The door of a wafer dryer hangs on a 3 mm stainless steel sheet, and this part must keep the sheet from flexing at the two hinges. On this side the sheet is held from behind by the round bowl, 309 mm across, and by an upright support 128 mm to the left of the bowl's axis, from 105 to 215 mm below it. From the bowl's axis, the hinges' tapped pads, 6 mm thick and 52 mm long, are centred 139 mm above and 185 mm below on the sheet's back, with their outer edges 168 mm to the left; the sheet ends at 175 mm and the cabinet's side stands at 215 mm. Open, the 2.2 kg door has its centre 150 mm from its pins, someone may lean on its handle at 300 mm with 100 N, and the hinges share this over a height of 276 mm, in a clean room with splashes of water, in 200 machines a year.

The leaning hand and the door's weight pull one hinge out and press the other in with (22 × 150 + 100 × 300) / 276 = 121 N. The lower hinge has the support beside it, but the upper one sits at a corner that hangs well outside the bowl. At mid-height, though, the bowl's wall comes within 14 mm of the pads' outer line, so a stiff bar along that line ties this corner to a firm place.

I saw it from 6 x 30 mm flat bar in 316L, which welds to the stainless sheet and pads and doesn't rust. It stands on edge: 6 × 30³ / 12 = 13,500 mm⁴, a hundred times as much as a 60 mm wide strip of the sheet. Even clamped at mid-height it would see only 121 × 185 / 900 = 25 MPa.

The 6 mm thickness fits on the 7 mm of sheet outside the pads. At 385 mm long it runs past both pads by 4 to 5 mm, so each can be welded to it over its full length.

CAD program (build123d, mm):

```python
"""Hinge rib. Its edge on the sheet is z = 0, its side on the hinges' pads x = 0, and the height of the bowl's axis y = 0"""

from build123d import *

HINGE_RIB, HINGE_RIB_V = (6, 30), (-215, 170)  # flat bar on edge beside the hinges' pads: it bears the open door's pull on its hinges


def block(xs, ys, zs, mode=Mode.ADD):
    """A box between limits; a single number is a width about 0."""
    spans = [sorted(s) if isinstance(s, tuple) else (-s / 2, s / 2) for s in (xs, ys, zs)]
    with Locations(tuple((a + b) / 2 for a, b in spans)):
        Box(*(b - a for a, b in spans), mode=mode)


thick, deep = HINGE_RIB
with BuildPart() as rib:
    block((-thick, 0), HINGE_RIB_V, (-deep, 0))

result = rib.part
```
